Design the piece that joins a gearmotor's shaft to the wheel of a small robot; 80 are needed a year. Measure from the end face of the gearbox's boss, which stands still and must not be touched. The shaft is 6 mm in diameter and stands out 15.5 mm, and its last 12 mm have a flat, 5.4 mm over the flat. The wheel has a hexagonal socket from 23.4 to 35.4 mm, narrowing from 12.2 to 12.0 mm across flats. Beyond the socket's floor lie a 2.8 mm web with a 4.5 mm hole and a 1 mm washer, through which an M4 x 12 screw pulls the wheel home. Torque peaks at 0.9 N m in both directions. The wheel's load, up to 40 N, acts up to 43 mm out.

Hexagonal brass bar, 12 mm across flats, already has the wheel's drive shape, so only turning, boring, cross-drilling and tapping remain. The part is 34 mm long. Its bore is 6.02 mm wide and 14.1 mm deep with a flat bottom. The 15.5 mm shaft stops there, which leaves 15.5 - 14.1 = 1.4 mm to the boss without any measuring at assembly.

Two M3 set screws, 4.5 and 10.5 mm from the inner end, both land on the shaft's flat. The first 19 mm are turned to 11.8 mm, leaving a 2.9 mm wall, nearly six turns of M3 thread. The outer end keeps its hexagon for the socket and is tapped M4, 12 mm deep. The wheel screw reaches 12 - 2.8 - 1 = 8.2 mm into it and does not bottom.

The model, in FreeCAD:

```python
"""Coupling. z = 0 is its inner end, 1.4 mm out from the end face of the gearbox's boss; z runs toward the wheel."""

import math
import FreeCAD as App
import Part
from FreeCAD import Vector

SHAFT_D = 6
SHAFT_L = 15.5
COUPLING_L, COUPLING_AF, COUPLING_D, COUPLING_ROUND, COUPLING_SEAT_D = 34, 12, 11.8, 19, 11.4
BOSS_GAP, COUPLING_CHAMFER, COUPLING_THREAD_L, TAP_DRILL_M4 = 1.4, 0.5, 12, 3.3
COUPLING_BORE, COUPLING_BORE_L = SHAFT_D + 0.02, SHAFT_L - BOSS_GAP
SET_SCREW_Z = (4.5, 10.5)


def rod(d, z0, z1):
    return Part.makeCylinder(d / 2, z1 - z0, Vector(0, 0, z0))


def face(points):
    return Part.Face(Part.makePolygon(points + points[:1]))


hex_r = COUPLING_AF / math.sqrt(3)
hexagon = face([Vector(hex_r * math.cos(math.radians(60 * i)), hex_r * math.sin(math.radians(60 * i)), 0) for i in range(6)])
coupling = hexagon.extrude(Vector(0, 0, COUPLING_L))

c, r, corner, seat, bore = COUPLING_CHAMFER, COUPLING_D / 2, COUPLING_AF / math.sqrt(3) + 0.1, COUPLING_SEAT_D / 2, COUPLING_BORE / 2
profile = [(bore + c, 0), (r - c, 0), (r, c), (r, COUPLING_ROUND), (corner, COUPLING_ROUND + corner - r), (corner, COUPLING_L - corner + seat), (seat, COUPLING_L),
           (0, COUPLING_L), (0, COUPLING_BORE_L), (bore, COUPLING_BORE_L), (bore, c)]
turned = face([Vector(x, 0, z) for x, z in profile]).revolve(Vector(0, 0, 0), Vector(0, 0, 1), 360)
coupling = coupling.common(turned)

coupling = coupling.cut(rod(TAP_DRILL_M4, COUPLING_BORE_L, COUPLING_L))
coupling = coupling.cut(rod(4, COUPLING_L - COUPLING_THREAD_L, COUPLING_L))
for z in SET_SCREW_Z:
    coupling = coupling.cut(Part.makeCylinder(3 / 2, COUPLING_D, Vector(0, 0, z), Vector(1, 0, 0)))

result = coupling.removeSplitter()
Part.show(result)
```
